Inside a lamp tower's hollow column, a 4 mm sensor cable has to be kept apart from the lamps' mains leads over the whole height. The column's bore is 46 mm, and the leads, 2.6 mm thick, enter and leave it on a 15 mm radius round the axis. Below, a lid offers a 10.4 mm socket from z = 0, its floor, up to z = 20; above, a cap offers another from z = 572 to its floor at z = 578, and under it a funnel, 18 mm wide at its mouth at z = 565. A three-armed spacer, glued on the separator from z = 522 to z = 534, centres it in the column with 0.5 mm of play all round. The cap is lowered on last, unseen, and the lamps may warm the inside by 40 K. Twenty a year are needed.

The separator should insulate, so I use plastic tube; metal would add a conductor with sharp ends among mains leads. PVC tube of 10 mm with a 1 mm wall is a stock size that fits both sockets, and its 8 mm bore passes the 4 mm cable easily. The only work is a saw cut.

The length needs thought. The sockets' floors are 578 mm apart, but PVC grows 0.07 mm per metre and kelvin, so 40 K adds 0.07 × 0.576 × 40 = 1.6 mm. A tube cut to the full length would bow or push up the cap.

I cut it to 575.5 mm. The foot is glued 20 mm deep, and the top slides with 2.5 mm of room above it. Cold, it still reaches 3.5 mm into the upper socket. The foot's 0.4 mm of play over 20 mm could let the top lean 11 mm, but the spacer holds it within about 1 mm of the axis, and the funnel catches it up to 4 mm off, so the cap finds it unseen. Its outside is 5 mm from the axis, which leaves the leads most of the column's bore.

CAD program (FreeCAD, mm):

```python
"""Conduit."""

import FreeCAD as App
import Part
from FreeCAD import Vector

CASE_TOP = 255
PEDESTAL_H = 121
LID_T = 10
LID_Z = CASE_TOP + PEDESTAL_H
LID_TOP = LID_Z + LID_T
RING_H = 7
COLUMN_L = 550
COLUMN_Z = LID_TOP + RING_H
UPSTAND_H = 12
CONDUIT_D = 10
CONDUIT_WALL = 1
CONDUIT_SEAT = 6
CONDUIT_FOOT = 20
CONDUIT_PLAY = 2.5  # its top slides in the cap as it warms
CAP_Z = COLUMN_Z + COLUMN_L + RING_H
CONDUIT_Z = LID_TOP + UPSTAND_H - CONDUIT_FOOT
CONDUIT_L = CAP_Z + CONDUIT_SEAT - CONDUIT_Z - CONDUIT_PLAY

conduit = Part.makeCylinder(CONDUIT_D / 2, CONDUIT_L)
bore = Part.makeCylinder(CONDUIT_D / 2 - CONDUIT_WALL, CONDUIT_L + 2, Vector(0, 0, -1))
conduit = conduit.cut(bore)

result = conduit
Part.show(result)
```
